An operator lays a removable nest onto a fixture base by hand, all day long. At each corner of the base we want a piece that carries the nest and locates it. There are four corners on each of two fixtures, so 4,800 pieces a year, and ideally one shape for all corners.

Datum: the corner where the base's two edges meet, and the base's top. The base is 226 × 308 mm with corners of 10 mm radius. The nest is 219 × 301 mm with corners of 7 mm radius, sits in the middle, and must lie 11 mm above the base with 0.1 mm of play on each side. The base has M4 threads at 22.5 and 11 mm from the edges, and at 11 and 22.5 mm. It is 8 mm thick.

The table accelerates at up to 9.4 m/s² with 10 kg in the nest, which itself weighs 0.8 kg, so two corners share about 102 N. The piece may not stand out beyond the base's edges.

The nest slides into these pieces by hand thousands of times, so I use acetal, which is slippery and doesn't scratch the nest. They are milled.

The nest lies 3.5 mm inside the base on every side. The same corner therefore fits all four places when it is turned, and the two screws are symmetrical about its diagonal.

The block is 30 × 30 × 16 mm. A ledge at 11 mm carries the nest. Above it a wall, 3.4 mm thick and 5 mm high, gives the 0.1 mm of play. The wall's upper 2.6 mm lean back at 30° and widen the entry by 1.5 mm, so the nest needn't be aimed.

With 51 N on one corner, 2.4 mm up the wall and carried by 20 mm of its length, the wall's root sees 51 × 2.4 / (20 × 3.4² / 6) = 3.2 MPa.

The M4 heads lie in counterbores 5 mm deep, 1 mm below the ledge and so clear of the nest.

The screws alone don't place the block: in its 4.5 mm holes it can shift by 0.25 mm each way, so the nest could jam or have 0.35 mm of play on a side. The blocks must therefore be set before their screws are tightened: against a spare nest, drilled through over the eight screws for the key, with a 0.1 mm shim at each wall.

CAD program (CadQuery, mm):

```python
"""Corner block. Carries and locates a corner of the nest. Its origin is the base's corner."""

import math
import cadquery as cq

CLEARANCE = {3: 3.4, 4: 4.5, 5: 5.5, 6: 6.6, 8: 9, 16: 16.2}  # ISO 273 medium up to M8; M16 is closer
COUNTERBORE = {3: 6, 4: 8, 5: 9.5}
FUNNEL, FUNNEL_ANGLE = 1.5, 30  # the wider lead-in for what is laid in by hand
FIXTURE = (226, 308, 8)
CORNER, CORNER_LEDGE, CORNER_HEIGHT, CORNER_SCREWS = 30, 11, 16, ((-22.5, -11), (-11, -22.5))
NEST, NEST_RADIUS, NEST_PLAY = (219, 301), 7, 0.1


def funnel(middle, size, radius):
    """The lead-in round the top of a pocket."""
    mouth = cq.Sketch().rect(size[0] + 2 * FUNNEL, size[1] + 2 * FUNNEL).vertices().fillet(radius + FUNNEL)
    return (
        cq.Workplane(cq.Plane(origin=middle, xDir=(1, 0, 0), normal=(0, 0, -1)))
        .placeSketch(mouth)
        .extrude(FUNNEL / math.tan(math.radians(FUNNEL_ANGLE)), taper=FUNNEL_ANGLE)
    )


def opening(middle, size, radius, depth):
    """A rounded window, cut down from its middle."""
    return cq.Workplane("XY", origin=middle).rect(*size).extrude(-depth).edges("|Z").fillet(radius)


NEST_SEAT = ((-FIXTURE[0] / 2, -FIXTURE[1] / 2, CORNER_HEIGHT), [side + 2 * NEST_PLAY for side in NEST], NEST_RADIUS - 0.4)  # as a corner block sees it

corner = (
    cq.Workplane("XY", origin=(-CORNER, -CORNER, 0))
    .box(CORNER, CORNER, CORNER_HEIGHT, centered=False)
    .edges("|Z and >X and >Y")
    .fillet(10)
    .cut(opening(*NEST_SEAT, CORNER_HEIGHT - CORNER_LEDGE))
    .cut(funnel(*NEST_SEAT))
    .copyWorkplane(cq.Workplane("XY", origin=(0, 0, CORNER_LEDGE)))
    .pushPoints(CORNER_SCREWS)
    .cboreHole(CLEARANCE[4], COUNTERBORE[4], 5)  # For an ISO 4762 head.
)

result = corner
```
